Strong tension springs on a tree-climbing robot hook onto pins that stand out from flat steel levers.

- Each lever is 4 mm thick with an 8.1 mm hole, where the pin is fixed for good; nothing may stand out at the back.
- The spring is 21 mm across, of 4 mm wire. Its closed eye has two turns side by side and 13 mm inside diameter.
- The spring must clear the lever's face by at least 1 mm.
- It pulls with up to 800 N across the pin, and the eye turns on it as the lever swings.
- When the spring goes slack, the eye must stay on; a worn spring must be changeable with pliers.
- 4,500 a year.

Clearance comes first. A 21 mm spring needs its middle 10.5 mm from the plate just to touch, so I put the eye at 12 mm and have 1.5 mm to spare. A 14 mm collar on the pin fills the space up to 7.7 mm. From there the eye has a neck of 8 mm diameter and 8.6 mm length for its two 4 mm turns.

To keep the eye on, the pin steps down to 7 mm for a loose washer, and a groove of 6 mm takes an E-clip. The washer lies between step and clip, so the moving eye rubs on the washer and not on the clip. A standard washer of 7.4 × 14 × 1.6 mm may be 1.8 mm thick. A groove set for just 1.6 mm would leave it 1.7 mm at most, and then the clip wouldn't go in. So the groove starts 18.2 mm from the lever's face, which gives the washer at least 1.9 mm. The pin stands out 20.3 mm, to keep 1.3 mm of metal beyond the groove.

The weak section is the 8 mm tail where it enters the lever: 800 N × 12 mm over 50 mm³ gives 190 MPa. S355 carries that and welds well. All steps are round, so the piece is turned from bar in one go.

The part in build123d (millimetres):

```python
"""Spring pin."""

import math
from build123d import *

EDGE = 0.3
CRANK_T = 4
PIN_D = 14
PIN_NECK = 8
PIN_GROOVE = (12, 8.6)
PIN_L = 20.3
PIN_TIP, PIN_WASHER, PIN_CLIP = 7, 1.6, (6, 12, 0.7)  # the washer is shut in between the tip's step and an E-clip DIN 6799: groove, outside, thickness
PIN_WASHER_PLAY = 0.3  # a standard washer may be 0.2 mm thicker than its nominal size


def cos(degrees):
    return math.cos(math.radians(degrees))


def tan(degrees):
    return math.tan(math.radians(degrees))


def legs(corners):
    """Each corner's point and radius, and the directions in which the outline arrives and leaves."""
    points = [Vector(c[0], c[1]) for c in corners]
    for k, (point, corner) in enumerate(zip(points, corners)):
        yield point, corner[2] if len(corner) > 2 else 0, (point - points[k - 1]).normalized(), (points[(k + 1) % len(points)] - point).normalized()


def outline(corners, closed=True):
    """A wire through the corners, each rounded to its radius."""
    runs = []
    for point, radius, come, go in legs(corners):
        turn = come.get_angle(go)
        reach = radius * tan(turn / 2)
        crest = point + (go - come).normalized() * radius * (1 / cos(turn / 2) - 1) if radius else None
        runs.append((point - come * reach, crest, point + go * reach))
    edges = []
    for k, (start, crest, end) in enumerate(runs):
        if crest is not None:
            edges.append(Edge.make_three_point_arc(start, crest, end))
        if closed or k + 1 < len(runs):
            edges.append(Edge.make_line(end, runs[(k + 1) % len(runs)][0]))
    return Wire(edges)


def shape(corners):
    return Face(outline(corners))


def turned(profile):
    """A solid of revolution about z from (diameter, z) corners."""
    with BuildPart() as part:
        with BuildSketch(Plane.XZ):
            add(shape([(d / 2, z) for d, z in profile]))
        revolve(axis=Axis.Z)
    return part.part


PIN_SHOULDER, PIN_WASHER_AT = (PIN_GROOVE[0] + s * PIN_GROOVE[1] / 2 for s in (-1, 1))
PIN_CLIP_GROOVE = (PIN_WASHER_AT + PIN_WASHER + PIN_WASHER_PLAY, PIN_WASHER_AT + PIN_WASHER + PIN_WASHER_PLAY + PIN_CLIP[2] + 0.1)
tail = CRANK_T

low, high = PIN_CLIP_GROOVE

result = turned([(0, -tail), (PIN_NECK - 1, -tail), (PIN_NECK, 0.5 - tail), (PIN_NECK, 0), (PIN_D, 0), (PIN_D, PIN_SHOULDER), (PIN_NECK, PIN_SHOULDER),
               (PIN_NECK, PIN_WASHER_AT), (PIN_TIP, PIN_WASHER_AT), (PIN_TIP, low), (PIN_CLIP[0], low), (PIN_CLIP[0], high), (PIN_TIP, high),
               (PIN_TIP, PIN_L - EDGE), (PIN_TIP - 2 * EDGE, PIN_L), (0, PIN_L)])
```
